A small mirror platform has to tilt ±17.5 mrad about each of two level diagonals, (1, -1) and (1, 1), while something holds it sideways without play, and this part does that. Measured from the platform's centre and the height of the two fixed pads, the platform offers a spigot 9.4 mm across and 0.3 mm high round an 8.4 mm recess, with keyways 1.6 mm wide cut through its wall at +y and -y, under a 12 mm shoulder that the part is glued to; the pads are 3.4 mm across, with M1.6 threads, at (9.3, -9.3) and (-9.3, 9.3). At full tilt it may resist with 15 mN m at most, it must let the platform rise or sink 0.2 mm, a fixed plate lies 0.45 mm below, and 400 a year are wanted for continuous running.

One flat sheet can do both axes. Two webs join the tabs to a ring along one diagonal, and two more join the ring to the hub along the other. Each pair twists for its own axis, while all four are stiff sideways. Being thin, the sheet also gives way when the platform rises.

The webs are 0.8 mm wide, 0.3 mm thick and about 2 mm long. A twist of 17.5 mrad puts about 75,000 × 0.3 × 0.0175 / 2 = 200 MPa of shear on them, and a pair resists with some 7 mN m. Hard stainless 301 bears this for continuous running.

The ring, 16 mm inside and 19 mm outside, dips 0.17 mm at full tilt and stays clear of the plate. Keys 1.5 mm wide in the 9.5 mm bore clock the platform. The part is laser-cut from strip and tumbled, because a burr on a web would start a crack; fillets of 0.3 mm ease the webs' ends.

The model, in CadQuery:

```python
"""Gimbal spring."""

from math import hypot
import cadquery as cq

GIMBAL_T, GIMBAL_WEB = 0.3, 0.8
GIMBAL_BORE, GIMBAL_RING, GIMBAL_TAB_XY, GIMBAL_TAB_D, GIMBAL_HOLE, GIMBAL_FILLET = 9.5, (16, 19), 9.3, 3.4, 1.7, 0.3
PLATFORM_D = 12
PLATFORM_RECESS = 8.4
KEYWAY_W = 1.6
GIMBAL_TABS = [(s * GIMBAL_TAB_XY, -s * GIMBAL_TAB_XY) for s in (-1, 1)]


def hub_bore():
    """The gimbal spring's bore, with two keys."""
    keys = (
        cq.Workplane("XY")
        .pushPoints([(0, -GIMBAL_BORE / 2), (0, GIMBAL_BORE / 2)])
        .rect(KEYWAY_W - 0.1, GIMBAL_BORE - PLATFORM_RECESS)
        .extrude(GIMBAL_T)
    )
    return cq.Workplane("XY").circle(GIMBAL_BORE / 2).extrude(GIMBAL_T).cut(keys)


def web(length, angle):
    """A torsion web through the centre."""
    return cq.Workplane("XY").rect(length, GIMBAL_WEB).extrude(GIMBAL_T).rotate((0, 0, 0), (0, 0, 1), angle)


def gimbal_spring():
    """Two tabs on the torsion webs of axis 1, a ring, and a hub on the torsion webs of axis 2."""
    ring_in, ring_out = GIMBAL_RING
    tabs = cq.Workplane("XY").pushPoints(GIMBAL_TABS).circle(GIMBAL_TAB_D / 2).extrude(GIMBAL_T)
    holes = cq.Workplane("XY").pushPoints(GIMBAL_TABS).circle(GIMBAL_HOLE / 2).extrude(GIMBAL_T)
    return (
        cq.Workplane("XY")
        .circle(ring_out / 2)
        .extrude(GIMBAL_T)
        .union(web(2 * hypot(GIMBAL_TAB_XY, GIMBAL_TAB_XY), -45))
        .union(tabs)
        .cut(cq.Workplane("XY").circle(ring_in / 2).extrude(GIMBAL_T))
        .union(web((ring_in + ring_out) / 2, 45))
        .union(cq.Workplane("XY").circle(PLATFORM_D / 2).extrude(GIMBAL_T))
        .faces("%PLANE and #Z")
        .edges("|Z")
        .fillet(GIMBAL_FILLET)
        .cut(hub_bore())
        .cut(holes)
    )


result = gimbal_spring()
```
